A plastic cap closes the end of a round aluminium housing, 151 mm outside, that is cut off at a slant of 20°. The housing's rim is 2.9 to 3.9 mm wide along the slope. Five M3 screws on fixed posts hold the cap, so the gap between rim and cap is always 2 mm, within moulding and casting errors. The seal in that gap must keep out dust and splashes (IP54), stay with the cap when a fitter takes it off, and not bend the cap between its screws. 8,000 a year are needed.

The screws stop on posts, so the seal can't be tightened; it has to fill the gap by its own spring. Soft closed-cell EPDM foam does that with little force on the cap. At 3 mm free thickness it is squeezed by a third in the 2 mm gap, and still touches if cap or rim is some tenths out.

A cylinder cut at 20° has an oval rim. The ring is therefore an ellipse, 160.5 x 150.8 mm outside, which is the round 150.8 divided by cos 20° along the slope. Drawn as a circle it would miss the rim at both ends. It is 3.3 mm wide at the sides and covers the rim almost to its outer edge.

Being flat, it is cut from sheet with a steel-rule die, and glued to the cap.

The model, in build123d:

```python
"""Large cap gasket."""

import math
from build123d import *

RATIO, EFFICIENCY = 101, 0.65  # 200 and 202 teeth, the ring turns
VOLTS = 48
PLAY = 0.025  # a side, off a spigot
FIT = 0.01  # a side: a bearing's or an encoder's ring is this loose where it slides or is bonded
LEAD = 0.5  # lead-in chamfer
BAND = 1.5
GASKET_FREE = 3
GEAR_LAND, NOSE_RELIEF = 6, 0.2  # the gear's seat takes its brim and this much of its race; the X-ring's bore before it is wider
BEARING_WIDE, TUBE_BEARING_WIDE, SEAL_WIDE = 7, 4, 4
FRONT_SINK = 3.5  # the front bearing lies this deep, under the snap ring that takes the wave generator's thrust toward the cap
SNAP_THICK = 1.5
SNAP_PLAY = 0.05
PLATE_LIP, BEARING_SPRING = 1.2, 1.5  # behind the rear bearing, which floats: the plate's lip and the wave washer's working height
TAIL_SINK = 3
SEAL_STOP = 1.5
TRACK_RELIEF = 0.1
PLATE_FLOOR, PLATE_RIM, SUPPORT, SPACER, BOARD = 4, 7.5, 5, 5, 1.6  # the stack behind the motor
WASHER, LINING, STAR = 1, 0.8, 1.5  # the brake's clutch
WAVE_SPRING = 2
FRICTION = 0.35  # of the linings on the star wheel, within a fifth
READER, READER_AIR, READER_OFFSET = 0.9, 0.4, 1.8  # an iC-MU's height, the air over it, and from its middle to the outer track
RING_HIGH = 5
RING_FACE = 1.2
MOTOR_RING_SET, OUTPUT_RING_SET = 0.6, 1
BUSH_SEAT = 2.8
LINER = 0.4  # the wall of the cable tube's PTFE liner, whose collar the bush holds down
WIDE_PAD = (50, 12)


class Sizes:
    def __init__(self, **sizes):
        vars(self).update(sizes)


HEAVY = Sizes(wire="AWG16", fuse=15, across=7.2, tie=30, tail=8.7, bridge=10, peg=4, pegs=8.4, peg_hole=3)


def joint_size(**sizes):
    """One size of joint. Its axis is z, toward the cap; the port's axis is x; the output lies at -z."""
    j = Sizes(**sizes)
    j.seat_r = j.r - BAND
    j.nose = -j.out + j.gap
    j.gear_face = -j.out + j.flange_rise
    j.wave_z = j.gear_face + j.wave_screw + 0.7
    j.wave_top = j.wave_z + j.wave_long
    j.wave_holes_r = (j.tube[1] + j.front[0]) / 4
    j.dish_z = j.gear_face - j.flange_web
    j.race_z = j.gear_face + j.spline_long
    j.gear_seat = j.race_z + j.race_long + j.brim
    j.land_z = j.gear_seat - j.brim - GEAR_LAND
    j.nose_r = j.gear_r + NOSE_RELIEF
    j.web_top = j.gear_seat + 1 + j.web
    j.front_top = j.web_top - FRONT_SINK
    j.front_z = j.front_top - BEARING_WIDE
    j.snap_z, j.snap_top = j.front_top - SNAP_PLAY, j.front_top + SNAP_THICK + SNAP_PLAY
    j.seal_z = j.front_z - SEAL_STOP - SEAL_WIDE
    j.hub_z = j.seal_z - LEAD
    j.track_r = j.front[0] / 2 - TRACK_RELIEF
    j.stack_z = j.web_top + 1 + j.winding
    j.barrel_top = j.stack_z + j.stack + j.winding + 3.5
    j.barrel_r = j.stator_r + PLAY
    j.boss_r = j.stator_r + 4.5
    j.front_seat_r = j.front[1] / 2 + FIT
    j.plate_top = j.barrel_top + PLATE_FLOOR
    j.rear_top = j.plate_top - PLATE_LIP - BEARING_SPRING
    j.rear_z = j.rear_top - j.rear_wide
    j.bearing_spring = (sum(j.rear) / 2, j.rear[1] - 0.4)
    j.plate_r = j.post_r + 3.2
    j.clutch_z = j.plate_top + 0.5
    j.star_z = j.clutch_z + 2 * WASHER + WAVE_SPRING + LINING
    j.clip_z = j.star_z + STAR + LINING + WASHER
    j.lining_bore = j.stub + 1
    j.spring_force = 1000 * j.slip / RATIO / (2 * FRICTION * (j.lining_bore / 2 + j.lining_r) / 2)
    j.support_z = j.plate_top + PLATE_RIM
    j.deck_z = j.support_z + SUPPORT
    j.board_z = j.deck_z + SPACER
    j.board_top = j.board_z + BOARD
    j.motor_ring_z = j.board_z - READER - READER_AIR
    j.output_ring_z = j.board_top + READER + READER_AIR
    j.shaft_top = j.motor_ring_z - RING_FACE - MOTOR_RING_SET
    j.tail_z = j.shaft_top - TAIL_SINK - TUBE_BEARING_WIDE
    j.ring_seat = j.tail[0]
    j.tube_head = j.dish_z - 1.5
    j.tube_flat_z = j.output_ring_z - OUTPUT_RING_SET
    j.bush_z = j.output_ring_z + RING_HIGH + OUTPUT_RING_SET + BUSH_SEAT
    j.tube_top = j.bush_z - LINER
    j.reader_r = j.pole * j.pole_pairs / math.pi - READER_OFFSET
    j.board_flat = j.post_r - j.flat_back
    j.rated = min(j.gear_torque, math.floor(j.motor_torque * RATIO * EFFICIENCY))
    j.motor_amps = round(j.motor_torque * j.motor_rpm * math.pi / 30 / (math.sqrt(1.5) * VOLTS), 1)  # rms, in each lead
    return j


LARGE = joint_size(
    name="Large", r=75.5, out=81, gap=1.5, seat=14, overlap=1.1, blend=3.5, bore_r=69.5, wall=4.6,
    seam_screw=5, seam_count=10, seam_long=12, spigot_r=61.5, flange_rise=4, flange_web=7,
    rim=56, slope=20, crown=94, tilt=2.5, dome=3, edge=8, post_r=63.5, flat_back=2, cap_play=0.95,
    posts={33: 50, 98: 40, 180: 40, -98: 40, -33: 50},
    gear=32, gear_r=71, gear_holes_r=66, gear_screw=5, gear_screw_long=35, spline_r=55, spline_holes_r=50, race_r=58,
    flange_screw_long=30, pitch_r=40.6, spline_long=15, race_long=24, brim=4, roller=4,
    wave_long=12, wave_screw=4, wave_screw_long=20, gear_grams=2940,
    web=6.5, front=(50, 65), snap_groove=66.5, seal=58, rear=(40, 52), rear_wide=7, rear_free=4, rear_load=55, tube=(25, 32), tail=(25, 32), tube_bore=20,
    stator_r=57.5, air_r=43.5, rotor_bore=72, stack=28, winding=6.5, stator_rim=2.8, slots=24, poles=28,
    motor_torque=4.75, motor_rpm=2200, motor_grams=(710, 300, 405), motor_wire="AWG12",
    stub=38, lining_r=25, clip=1.75, groove=36, pin_r=38, ring_r=28, pole=1.28, pole_pairs=64,
    plate_angles=(60, 150, 210, 300), pin_angles=(75, 195), board_angles=(45, 135, 225, 315), board_r=67.5, pad=WIDE_PAD, pad_at=(-2, -45),
    sockets={"J1": (-38, 22, -100), "J2": (27, 34, -50), "J3": (44, -19, 0), "J4": (-14, 45, 90), "J5": (44, -7, 0)},
    buses={"J1": HEAVY, "J2": HEAVY}, ties=("J1", "J2"), gear_torque=280, peak=330, slip=420, speed=120)


def gasket_ovals(j):
    return [(r / math.cos(math.radians(j.slope)), r) for r in (j.r - 0.1, j.r - 3.4)]


j = LARGE

outer, inner = gasket_ovals(j)
with BuildPart() as gasket:
    with BuildSketch():
        Ellipse(*outer)
        Ellipse(*inner, mode=Mode.SUBTRACT)
    extrude(amount=GASKET_FREE)  # closed-cell EPDM foam, squeezed by a third

result = gasket.part
```
